- Joins the two hip-roll servos of a small walking robot, and carries its deck and battery holder.
- Datum: midway between the roll axes; x left, y back, z up.
- Roll axes run along y at x = ±38.2. Each case is 24.7 high, its tail at x = ±3.1, its sides at y = -16.2 and +17. A motor hump, 15 high, reaches y = -18 between 18.5 and 30 from the axis.
- Case screws, 2.2 mm, at z = ±10.2: x = ±5.4 in front, ±9 behind.
- Deck underside at z = 22; M2 screws at (±10.5, -12) and (0, 12).
- Battery holder against y = 22.5; M3 screws at x, z = (±9, 17.2) and (0, -2).
- Hip links roll 13° inward; their shoulders start 23 beside and 20.4 below the axis, with corners rounded to a 2.2 radius.
- Loads: 1.9 N m from either servo; 50 N down on the battery holder at y = 90.
- Indoors; 20 a year.

Two servos tail to tail leave 6.2 mm between them, and that becomes the web of one block, 30 mm wide and 45 deep. I print it in PLA on its deck face, with the servo pockets open to the sides.

The front and back walls are 6 and 5.5 mm thick and do not spring. Each pocket is therefore 33.5 mm for a 33.2 mm case, so that the servo slides in and is drawn onto its rear face. A flared mouth guides it, and a relief in front passes the motor hump. The underside stops at z = -14.8 with 4 mm corners, to clear the hip links as they roll in.

The battery load makes 50 × 67.5 = 3.4 N m at the back face. Over about 30 mm of height that pulls the two upper screws with some 56 N each, so they get brass M3 inserts. The deck's screws get M2 inserts, since the deck comes off for repairs.

CAD program (build123d, mm):

```python
"""Pelvis."""

from build123d import *

HIP_X = 38.2  # each roll axis from the middle
SERVO_W = 24.7
SERVO_TAIL = 35.1
SOCKET_FACE, GEAR_FACE, NOSE_FACE = 16.2, 17, 14.7
HUMP_FACE, HUMP_W, HUMP_Z = 18, 15, (18.5, 30)
CASE_HOLE_Y = 10.2
CASE_HOLE_Z = {1: 32.8, -1: 29.2}  # socket side, gear side
CLEAR = 2.4
HEAD_ROOM = 4.6
INSERT_D, M3_INSERT_D, INSERT_L = 3, 4, 4  # knurled heat-set inserts
M3_CLEAR = 3.4
LEAD_IN = 0.5
PLAY = 0.3
CASE_SEAT = 19.6  # under the heads of the screws into a servo's case
PELVIS_X, PELVIS_Y, PELVIS_LOW, PELVIS_R = 15, 22.5, 14.8, 4
PELVIS_POCKET_FACE = SOCKET_FACE + PLAY  # the walls don't spring, so the roll servos slide in with play and seat on their gear side, at the back
DECK_Z = 22
PELVIS_SCREWS = [(-10.5, -12), (10.5, -12), (0, 12)]
HOLDER_SCREWS = [(-9, 17.2), (9, 17.2), (0, -2)]  # x and z, in the back of the pelvis
CUT = Mode.SUBTRACT


def block(xs, ys, zs, mode=Mode.ADD):
    """A box between two values on each axis."""
    with Locations(tuple(sum(v) / 2 for v in (xs, ys, zs))):
        Box(*(abs(b - a) for a, b in (xs, ys, zs)), mode=mode)


def rods(axis, places, d, span, mode=Mode.ADD):
    """Round bosses or holes along an axis; places are in the other two coordinates, in the order x, y, z."""
    k = "xyz".index(axis)
    turn = ((0, 90, 0), (90, 0, 0), (0, 0, 0))[k]
    with Locations(*[(*p[:k], sum(span) / 2, *p[k:]) for p in places]):
        Cylinder(d / 2, abs(span[1] - span[0]), rotation=turn, mode=mode)


def both(v):
    return (-v, v)


def insert_holes(axis, places, d, clear, face):
    rods(axis, places, d, (face - INSERT_L, face), CUT)
    rods(axis, places, clear, (face - INSERT_L - 2, face), CUT)


web, pocket = HIP_X - SERVO_TAIL, SERVO_W / 2 + PLAY
with BuildPart() as part:
    with BuildSketch(Plane.XZ) as front:
        with Locations((0, DECK_Z)):
            Rectangle(2 * PELVIS_X, DECK_Z + PELVIS_LOW, align=(Align.CENTER, Align.MAX))
        fillet(front.vertices().group_by(Axis.Y)[0], PELVIS_R)
    extrude(amount=PELVIS_Y, both=True)
    fillet([e for f in part.faces().filter_by(Axis.Y) for e in f.edges().sort_by(Axis.Z)[:-1]], 1.5)
    for s in (1, -1):
        block((s * web, s * HIP_X), (-PELVIS_POCKET_FACE, GEAR_FACE), both(pocket), CUT)
        block((s * (PELVIS_X - 2.5), s * HIP_X), (-PELVIS_POCKET_FACE, GEAR_FACE), (-pocket, -PELVIS_LOW), CUT)
        with BuildSketch():  # lead-in
            start, flare = s * (PELVIS_X - LEAD_IN), 2 * LEAD_IN
            Polygon((start, -PELVIS_POCKET_FACE), (start + s * flare, -PELVIS_POCKET_FACE - flare), (start + s * flare, GEAR_FACE + flare), (start, GEAR_FACE), align=None)
        extrude(amount=pocket, both=True, mode=CUT)
        block((s * (HIP_X - HUMP_Z[1] - PLAY), s * HIP_X), (-HUMP_FACE - PLAY, 0), both(HUMP_W / 2 + PLAY), CUT)
    for e in (1, -1):
        places = [(x, z) for x in both(HIP_X - CASE_HOLE_Z[e]) for z in both(CASE_HOLE_Y)]
        rods("y", places, CLEAR, (-e * NOSE_FACE, -e * PELVIS_Y), CUT)
        rods("y", places, HEAD_ROOM, (-e * CASE_SEAT, -e * PELVIS_Y), CUT)
    insert_holes("z", PELVIS_SCREWS, INSERT_D, CLEAR, DECK_Z)
    insert_holes("y", HOLDER_SCREWS, M3_INSERT_D, M3_CLEAR, PELVIS_Y)

result = part.part
```
